Design the end fitting that joins a stranded 70 mm² cable, about 11 mm across its bare conductor, to a flat copper link in a potted motor. The link is 3 mm thick and 13 mm wide and has a 6 mm hole; the cable rises at right angles to it. Above the link the fitting stands in a 15.4 mm hole of an insulating block, and 20 mm above the link is a metal roof with an opening for the cable. The joint carries 245 A at peak, is made on the bench, and can't be reached again once resin is cast round it. Three go into each motor, so 360 are needed a year.

A joint that nobody can retighten should be soldered, so this is a solder cup, turned from copper bar and tumbled.

- The cup is 11.5 mm wide and 15 mm deep, which takes the 11 mm conductor with a thin film of solder and holds it over more than its own diameter.
- The outside is 15 mm, with 0.2 mm of play in the block. The 1.75 mm wall has a section of 73 mm², slightly more than the cable itself.
- A 3 mm floor closes the cup, so solder can't run through into the joint below.
- The body is 18 mm high and stays 2 mm under the roof.
- A 5.7 mm peg, 3 mm long, centres the post in the link's hole and ends flush with its far side. Its 0.5 mm chamfer helps it in. The broad shoulder above the peg is soldered to the link and passes most of the current.

The part in FreeCAD (millimetres):

```python
"""Terminal post."""

import FreeCAD as App
import Part
from FreeCAD import Vector

LEAD = 0.5  # lead-in and edge chamfer
LINK_T = 3
POST_D = 15
POST_H = 18
POST_BORE = 11.5
POST_FLOOR = 3
PEG_D = 5.7


def section(*points):
    """A closed (r, z) outline to revolve about Z."""
    outline = [Vector(r, 0, z) for r, z in points]
    return Part.Face(Part.makePolygon(outline + outline[:1]))


def make_terminal_post():
    """Solder cup for a 70 mm2 conductor."""
    r, bore, peg, c = POST_D / 2, POST_BORE / 2, PEG_D / 2, LEAD
    profile = section(
        (0, -LINK_T),
        (peg - c, -LINK_T),
        (peg, c - LINK_T),
        (peg, 0),
        (r, 0),
        (r, POST_H),
        (bore, POST_H),
        (bore, POST_FLOOR),
        (0, POST_FLOOR),
    )
    return profile.revolve(Vector(0, 0, 0), Vector(0, 0, 1), 360)


result = make_terminal_post()
Part.show(result)
```
